- Right-hand part of an exhibition worktop; slides off to the right while a robot's column stays standing.
- Datum: case centre; x right, y rearward, in mm.
- Case: 660 x 720, corner radius 25. The other worktop part ends at x -55.
- A 5 mm metal plate below has M4 threads at (290, 0), (100, ±326), (270, 320), (5, 140). M5 screws at (270, -320) and (286, 266) go on into the frame.
- Column: 50 across, at (0, 243).
- Monitor flange on top: 36 boss at (0, -332). Four M4 screws from below on a 64 circle at 30, 80, 185 and 340°.
- Cables pass at (-14, -304); the largest plug is 20 x 10.
- The frame's edge, 22 below the work surface, should be hidden.
- Load: 300 N anywhere; supports lie along front and rear, 660 apart.
- Two a year.

Plywood is stiff for its weight, takes paint and routs without tooling. The board is 12 mm thick. At mid-span 300 N gives 49.5 N m. The worst place is the free edge at the seam, where only about half of the 405 mm width carries it: that is 10 MPa. Birch plywood breaks at over 30 MPa.

A rim on the three outer sides makes the edge 36 mm deep, which hides the frame and stiffens the board. It clears the case by 1 mm. The seam side has no rim, so the top can slide off to the right.

For the same reason the column's notch, 54 mm wide, is open at the seam. It leaves 2 mm on each side of the column. A slot of 44 x 16 mm near the right edge gives fingers a hold to pull by.

All screws from above are countersunk flush. The flange's boss has a 36.4 mm hole, and a 23 mm hole passes the plug, which measures 21.1 mm across its rounded corners. Outer corners have a 40 mm radius for visitors' hips.

The model, in CadQuery:

```python
"""Keyboard top."""

import math
import cadquery as cq

CASE_X = 330
CASE_Y = 360
SEAM_X = -55
POST_R = 25
TOP_X = 350
TOP_Y = 380
TOP_T = 36
TOP_R = 40
TOP_BOARD = 12
TOP_PLAY = 1
TOP_SCREWS = {-1: [(-290, 0), (-190, -326), (-190, 326), (-98, -250), (-98, 250)], 1: [(290, 0), (100, -326), (100, 326), (270, 320), (5, 140)]}
LOCK_SCREWS = {-1: [(-286, -266), (-286, 266)], 1: [(270, -320), (286, 266)]}  # these go on into the frame
FINGER_SLOT, FINGER_SLOT_AT = (44, 16), (316, -94)  # to pull the keyboard top off by
POLE_Y = -332
FLANGE_BOSS = 36
FLANGE_PCD = 64
CABLE_HOLE = (-14, 28)
CABLE_HOLE_D = 23
COLUMN_Y = 243
COLUMN_D = 50
CLEAR = {2: 2.4, 2.5: 2.9, 3: 3.4, 4: 4.5, 5: 5.5, 6: 6.6, 8: 9}


def polar(radius, angle):
    return radius * math.cos(math.radians(angle)), radius * math.sin(math.radians(angle))


def countersunk(body, points, size, depth):
    """For ISO 10642 heads."""
    return body.pushPoints(points).cskHole(CLEAR[size], 2.24 * size, 90, depth)


FLANGE_SCREWS = [polar(FLANGE_PCD / 2, a) for a in (30, 80, 185, 340)]

side = 1

seam = SEAM_X + side * 0.25


def half(x, y, r, z):
    """A block from the seam out to x, its top at z, with its outer corners rounded."""
    return (
        cq.Workplane("XY", origin=(seam, 0, z - TOP_T))
        .box(x - seam, 2 * y, TOP_T, centered=(False, True, False))
        .edges("|Z and >X")
        .fillet(r)
    )


top = (
    half(TOP_X, TOP_Y, TOP_R, 0)
    .cut(half(CASE_X + TOP_PLAY, CASE_Y + TOP_PLAY, POST_R, -TOP_BOARD))
    .copyWorkplane(cq.Workplane("XY"))
)
top = countersunk(top, TOP_SCREWS[side], 4, TOP_BOARD)
top = countersunk(top, LOCK_SCREWS[side], 5, TOP_BOARD)

# The column's notch, and the cables' hole, in the wide half.
top = (
    top.pushPoints([(SEAM_X, COLUMN_Y)])
    .slot2D(-2 * SEAM_X + COLUMN_D + 4, COLUMN_D + 4)
    .cutBlind(-TOP_BOARD)
    .pushPoints([(CABLE_HOLE[0], POLE_Y + CABLE_HOLE[1])])
    .hole(CABLE_HOLE_D, TOP_BOARD)
)

top = (
    top.pushPoints([FINGER_SLOT_AT])
    .slot2D(*FINGER_SLOT, angle=90)
    .cutBlind(-TOP_BOARD)
    .pushPoints([(0, POLE_Y)])
    .hole(FLANGE_BOSS + 0.4, TOP_BOARD)
    .pushPoints([(x, y + POLE_Y) for x, y in FLANGE_SCREWS])
    .hole(CLEAR[4], TOP_BOARD)
)

result = top
```
